A borehole pump draws its water through an open iron bracket. This part must keep out stones over 3 mm and pass 30 l/min with little loss. Heights are from the bracket's foot; the cable is at 180°.
- Bracket: 74.6 mm across between its flange, at height 9, and a 78 mm ring, at 52. Its windows run from 11 to 49.
- Legs: 16 mm wide, flush with the 74.6 mm diameter, at 0, 90 and 270°. The one at 90° has two tapped M3 holes at height 30.5, at 83.5 and 96.5°.
- Flange: a notch 25 mm wide at 180°, open down to height 0, which must be closed too.
- Cable: already fixed below and running on upward. It crosses this part at 180°, height 38, in a 9 mm rubber grommet that needs a light pinch. A cable guard covers that place from 26 up.
- It must come off for service.
- Well water with fine sand. Make 20,000 a year.

The bracket is already closed in above and below when the screen goes on, so the screen is an open band, sprung round it and screwed to the leg at 90°. Its ends meet there with a gap of about 0.7 mm, and the leg lies behind it. I stamp it from 0.5 mm stainless 304, which is thin enough to spring open, and roll it.

The holes are 2.5 mm, under the 3 mm limit. There are 391 in 11 staggered rows, with at least 1.6 mm of metal between them, three times the sheet. About 320 lie clear of the legs: 320 × 4.9 = 1,570 mm², so 30 l/min enters at 0.32 m/s.

The band is 42.6 mm high, 0.2 mm clear of flange and ring. A tongue 23.4 mm wide reaches down into the flange's notch and leaves 0.8 mm on each side.

The cable's slot is 8.6 mm wide, to pinch the 9 mm grommet. It is open at the top, so the band slips round a cable that is already fixed.

The part in CadQuery (millimetres):

```python
"""Screen."""

import cadquery as cq

CLEARANCE = {3: 3.4, 4: 4.5, 6: 6.6}  # ISO 273 screw holes
CABLE_ANGLE = 180
FLANGE_R = 41
FLANGE_H = 9
RING_Z = 52
LEG_R = 27
SCREEN_R, SCREEN_T, SCREEN_PLAY, TONGUE_ANGLE = 37.3, 0.5, 0.2, 36
HOLE_D, HOLE_ROWS, ROW_PITCH, HOLE_STEP, PLAIN_ANGLE = 2.5, 11, 3.25, 8, 26
SEAM_ANGLE, SEAM_GAP, SEAM_SCREW = 90, 1, 6.5  # degrees
CABLE_SLOT_W = 8.6
CABLE_SLOT_Z = 26


def radial(r, angle, z):
    """A place on a round wall, its z pointing outward."""
    return cq.Location((0, 0, 0), (0, 0, 1), angle) * cq.Location((r, 0, z), (0, 1, 0), 90)


def section(points):
    """Half section through (radius, z) points."""
    return cq.Workplane("XZ").polyline(points).close()


def ring(bore, outside, height):
    return cq.Workplane().circle(outside / 2).circle(bore / 2).extrude(height)


def drills(diameter, places):
    """Cutters reaching 2 mm to either side of each place."""
    drill = cq.Solid.makeCylinder(diameter / 2, 4, cq.Vector(0, 0, -2))
    return cq.Workplane(obj=cq.Compound.makeCompound([drill.moved(place) for place in places]))


def seam_screws(r):
    return [radial(r, SEAM_ANGLE + side * SEAM_SCREW, (FLANGE_H + RING_Z) / 2) for side in (-1, 1)]


def screen_holes():
    """Angle from the cable and height of each hole; the band stays plain at the cable and the seam."""
    seam = (SEAM_ANGLE - CABLE_ANGLE) % 360
    return [(a, (FLANGE_H + RING_Z) / 2 + (row - HOLE_ROWS // 2) * ROW_PITCH) for row in range(HOLE_ROWS)
            for a in range((row + 1) % 2 * HOLE_STEP // 2, 360, HOLE_STEP)
            if PLAIN_ANGLE < a < 360 - PLAIN_ANGLE and abs(a - seam) > 2 * SEAM_SCREW]


screen = (
    ring(2 * SCREEN_R, 2 * (SCREEN_R + SCREEN_T), RING_Z - 2 * SCREEN_PLAY)
    .rotate((0, 0, 0), (0, 0, 1), SEAM_ANGLE)
    .translate((0, 0, SCREEN_PLAY))
)
for start, arc, top in ((SEAM_ANGLE - SEAM_GAP / 2, SEAM_GAP, RING_Z),
                        (CABLE_ANGLE + TONGUE_ANGLE / 2, 360 - TONGUE_ANGLE, FLANGE_H + SCREEN_PLAY)):
    screen = screen.cut(
        section([(LEG_R, 0), (FLANGE_R, 0), (FLANGE_R, top), (LEG_R, top)])
        .revolve(arc, (0, 0), (0, 1))
        .rotate((0, 0, 0), (0, 0, 1), start)
    )
screen = screen.cut(
    cq.Workplane("YZ")
    .center(0, CABLE_SLOT_Z + RING_Z / 2)
    .slot2D(RING_Z, CABLE_SLOT_W, 90)
    .extrude(-FLANGE_R)
)
screen = screen.cut(drills(CLEARANCE[3], seam_screws(SCREEN_R)))
screen = screen.cut(drills(HOLE_D, [radial(SCREEN_R, CABLE_ANGLE + a, z) for a, z in screen_holes()]))

result = screen
```
